A small hatch in the underside of a robot's elbow covers a 24 mm round hole in the casting. The hatch is a 2 mm plate, 39 × 47 mm with R6 corners, which lies in a milled pocket of 40 × 48 mm. Four M3 screws at (±14, ±18) mm from the hole's centre hold it, through steel rings 4.5 mm across and 1 mm high. Coolant drips off this spot and the joint must pass IP67, so a seal is wanted between hatch and pocket, 4,000 times a year.

The pocket's floor is flat everywhere but at the 24 mm hole, so the seal covers all of it: 39 × 47 outside, with a round window of 24. That makes the narrowest path for water 7.5 mm, at the middle of the long sides, and a wide piece is easier to stick on straight than a thin frame of this size.

Closed-cell nitrile foam stands oil and coolant. It is 1.5 thick when free and 1.0 between the steel rings, a squeeze of a third that small M3 screws can give.

The four holes are 4.5, to fit round the rings. They keep 3 mm of foam to the rounded corners and over 8 to the window. The outline is 0.5 smaller than the pocket on each side, so the foam does not ride up its wall. A steel-rule die cuts it complete.

The model, in OpenSCAD:

```openscad
// Hatch gasket.

$fn = 96;

SIDES = [1, -1];
GASKET_FREE = 1.5;
GASKET_RING = 4.5;  // each cover screw clamps through a steel ring in the gasket, which sets the squeeze
BELLY_SCREWS = [for (a = SIDES, b = SIDES) [a * 14, b * 18]];

half_u = 19.5;
half_v = 23.5;
corner_r = 6;
window_r = 12;

module centred(half_u, half_v, r) {
    offset(r = r)
        square([2 * (half_u - r), 2 * (half_v - r)], center = true);
}

linear_extrude(height = GASKET_FREE)
    difference() {
        centred(half_u, half_v, corner_r);
        circle(r = window_r);
        for (p = BELLY_SCREWS)
            translate(p)
                circle(d = GASKET_RING);
    }
```
